Inside the elbow of a sealed robot arm, four cable leads and two air tubes must part so that the wrist can be serviced. I need the piece that holds their connectors; 1,200 a year.

It stands on two hollow posts, each with an M4 screw through it. The datum is midway between them: U points up, V across, and the posts are at V ±13.

- Power sockets, 14 along U by 10: (−13, −39) and (−13, −23.5).
- Encoder sockets, 13 by 7: (−14, −9.5) and (−14, 3).
- M10 air unions: (−45, −20) and (−45, −3).

The sockets snap into a panel 2 mm thick. Stay within U −54 to +10 and V −48 to +25; a motor lies below and the casing around. From their sockets the wrist's leads and tubes loop back as one bundle, 13.5 mm thick, which runs square through the plate's plane at (−29, 0) and twists as the forearm rolls; leave it a way. Plugs are pushed and pulled by hand. It is dry in there, and warm.

The sockets' barbs set the thickness at 2 mm, and everything else lies in one plane, so this is a flat laser-cut blank in aluminium 5052-H32 with no bends. At 1,200 a year a new outline needs no tool.

The four windows are 0.4 mm larger than their sockets each way: 14.4 × 10.4 and 13.4 × 7.4 mm. The given spacing leaves webs of about 5 mm between them. The unions get 10.2 mm holes and the posts 4.5 mm clearance holes.

The outline follows the connectors and is cut away beside the neck that leads down to the air unions, where the wrist's bundle runs through. The edge at U −22 is 7 mm from the bundle's middle and so clears it by only 0.25 mm; it can't move back, since just 1.3 mm of sheet is left between it and the encoder windows. That neck is about 17 mm wide. The lowest edge is at U −53, which just clears the motor. All outside corners are rounded, so that they don't snag the leads that bend round the plate. That alone would leave the sheet's edges as sharp as the laser cuts them, and they could cut into the twisting bundle, so the outline's edges are rounded to 0.5 mm on both faces. A small radius cutter that follows the edge does this after the laser; a brushing machine would round the windows too. The windows' edges are only deburred, because the barbs catch on them; where the sheet is narrowest, beside the encoder windows, 0.8 mm of it stays flat for them.

The model, in FreeCAD:

```python
"""Plug plate. X runs along U and Y along V; the brief's datum is at X = 79, Y = 0. Z = 0 lies on the posts."""

import math
import FreeCAD as App
import Part
from FreeCAD import Vector

CLEAR = {3: 3.4, 4: 4.5, 5: 5.5, 6: 6.6, 8: 9}


J4_PLATE_ENDS = (-31, 79)
J4_PLATE_SCREWS = [(y, z) for y in J4_PLATE_ENDS for z in (-13, 13)]
POWER_PLUG = (14, 10)
SIGNAL_PLUG = (13, 7)
PLUG_SHEET = 2
PLUG_PLAY = 0.4
PLUG_PLATE_EDGE = 0.5  # radius of the outline's edges on both faces, for the leads; the windows' edges stay square for the barbs
ELBOW_PLUGS = {(5, 1): (66, -39), (6, 1): (66, -23.5), (5, 0): (65, -9.5), (6, 0): (65, 3), ("air", 0): (34, -20), ("air", 1): (34, -3)}  # X and Y
PLUG_PLATE_SCREWS = J4_PLATE_SCREWS[2:]
PLUG_PLATE_OUTLINE = [(33, -21, 7), (50, -34, -5), (60, -43, 4), (73, -43, 4), (81, -14, 5), (81, 14, 5), (61, 9, 4), (50, -5, -7), (34, -2, 8)]


def chain(circles):
    """Arcs (start, middle, end) round a chain of circles, anticlockwise; straight tangents lie between them."""
    normals = [math.atan2(b[1] - a[1], b[0] - a[0]) - math.acos((a[2] - b[2]) / math.hypot(b[0] - a[0], b[1] - a[1])) for a, b in zip(circles, circles[1:] + circles[:1])]
    arcs = []
    for (x, y, r), come, go in zip(circles, normals[-1:] + normals, normals):
        sweep = (go - come) % math.tau if r > 0 else -((come - go) % math.tau)
        arcs.append([Vector(x + r * math.cos(come + sweep * f), y + r * math.sin(come + sweep * f), 0) for f in (0, 0.5, 1)])
    return arcs


def outline(circles):
    arcs = chain(circles)
    edges = []
    for arc, after in zip(arcs, arcs[1:] + arcs[:1]):
        edges.append(Part.Arc(*arc).toShape())
        edges.append(Part.LineSegment(arc[2], after[0]).toShape())
    return Part.Face(Part.Wire(edges))


def oblong(length, width, r, about=(0, 0)):
    return [(about[0] + i * (length / 2 - r), about[1] + j * (width / 2 - r), r) for i, j in ((1, -1), (1, 1), (-1, 1), (-1, -1))]


def plate(edge, thick, holes=(), windows=()):
    """A flat piece from its outline, with (diameter, points) holes, and windows."""
    up = Vector(0, 0, thick)
    cutters = [outline(window).extrude(up) for window in windows]
    for d, points in holes:
        for x, y in points:
            cutters.append(Part.makeCylinder(d / 2, thick, Vector(x, y, 0)))
    return outline(edge).extrude(up).cut(cutters)


def plug_size(power):
    return POWER_PLUG if power else SIGNAL_PLUG


def plug_window(size, at):
    return oblong(size[0] + PLUG_PLAY, size[1] + PLUG_PLAY, 0.3, at)


windows = [plug_window(plug_size(power), at) for (key, power), at in ELBOW_PLUGS.items() if key != "air"]

plug_plate = plate(
    PLUG_PLATE_OUTLINE,
    PLUG_SHEET,
    holes=[(CLEAR[4], PLUG_PLATE_SCREWS), (10.2, [ELBOW_PLUGS["air", 0], ELBOW_PLUGS["air", 1]])],
    windows=windows,
)
flats = [face for face in plug_plate.Faces if face.BoundBox.ZLength < 0.01]
plug_plate = plug_plate.makeFillet(PLUG_PLATE_EDGE, [edge for face in flats for edge in face.OuterWire.Edges])

result = plug_plate
Part.show(result)
```
